Hot air from an oil cooler must leave through slots in a plastic tail cover and not creep back round the cooler. This piece seals one upright side of the gap between them; it is needed twice per machine, 200 a year.

- Datum: the cooler's rear face and base. The cooler is 300 mm wide and 270 high.
- Gap to the cover's inside: 16 mm from the base up to 72, then widening to 25 between heights 86 and 133, back to 16 at 155, and narrowing to 10 at the top.
- The cover is lifted off for service, moving 17 mm back over the first 40 mm of its rise and 17 mm forward again at 130, and goes back the same way without adjustment; it may sit a millimetre or two out.
- The slots start 13 mm from the cooler's outer edges.
- Two level foam strips, 12 mm high, close the gap at the bottom and the top, and end at the inner faces of the two side pieces. The lower one reaches from the base up to 12; the upper one lies on the cooler's top, from 270 to 282.
- Warm, oily, dusty air.

The cover moves and isn't exact, so the seal has to give. Foam does, where a sheet-metal duct would rattle or leave a slit. I cut the piece to the line of the cover's inside but 3 mm too deep all the way: 19 mm at the base, 28 behind the band, 13 at the cooler's top. Closing the cover squeezes out those 3 mm, which takes up the millimetre or two of error.

It is 12 mm thick, so that it stands by itself across the widest gap and doesn't fold over. Set flush with the cooler's edge, it clears the slots by 1 mm.

The profile is flat, so it is die-cut from 12 mm sheet with one simple knife. Left and right are the same piece. It is glued to the cooler only, and the cover lifts away as long as it is drawn back while it rises. At 14 mm of rise it has come back 6 mm and presses 6 mm into the foam, which gives; from 29 mm on it is clear. But coming forward at 130 mm is too soon: the cover's lower edge then presses 12 mm into the foam behind the band, and on the way down it could tear the piece loose. The cover must stay back until it is 155 mm up, where it squeezes the foam by the usual 3 mm only, and come down the same way. Lifted straight up, it would catch the foam behind the band, which stands 12 mm further out than the cover's wall below it. The drawing shows only the foam piece; the cover's later move forward, at 155 mm, isn't in it yet.

The piece is 282 mm high, 12 more than the cooler, and follows the same line of the cover's inside all the way. If it ended at 270 mm, just where the upper strip begins, the two would touch only along an edge and hot air could slip through the corner. Now the strip's end lies against the piece's inner face. The top 12 mm have no cooler behind them, so the cover bends them forward a little as well as squeezing them; they stay against it.

CAD program (CadQuery, mm):

```python
"""Duct cheek. Cut to the line of the tail's wall, and 3 mm past it.

The cooler's rear face lies at x = -620 and its base at y = 327; y is up, and the cover lies toward -x.
"""

import math
import cadquery as cq

SKIRT_Z = 327
TAIL_X = -640
LEAN = 3
BAND_Z = (399, 413, 460, 482)
BAND_PROUD = 9
COVER_WALL = 4
COOLER_X = -590
COOLER_SIZE = (60, 300, 270)
DUCT_FOAM, DUCT_SQUEEZE = 12, 3  # foam closes the gap between the cooler and the vents

COOLER_BACK = COOLER_X - COOLER_SIZE[0] / 2
COOLER_TOP = SKIRT_Z + COOLER_SIZE[2]
CHEEK_TOP = COOLER_TOP + DUCT_FOAM  # closes the end of the upper strip, which lies on the cooler's top
DUCT_X = TAIL_X + COVER_WALL - DUCT_SQUEEZE
DUCT_LEAN = (CHEEK_TOP - BAND_Z[3]) * math.tan(math.radians(LEAN))

wall = [
    (DUCT_X, SKIRT_Z),
    *((DUCT_X - out, z) for out, z in zip((0, BAND_PROUD, BAND_PROUD, 0), BAND_Z)),
    (DUCT_X + DUCT_LEAN, CHEEK_TOP),
]
cheek = (
    cq.Workplane("XY")
    .polyline([(COOLER_BACK, SKIRT_Z), (COOLER_BACK, CHEEK_TOP), *reversed(wall)])
    .close()
    .extrude(DUCT_FOAM / 2, both=True)
)

result = cheek
```
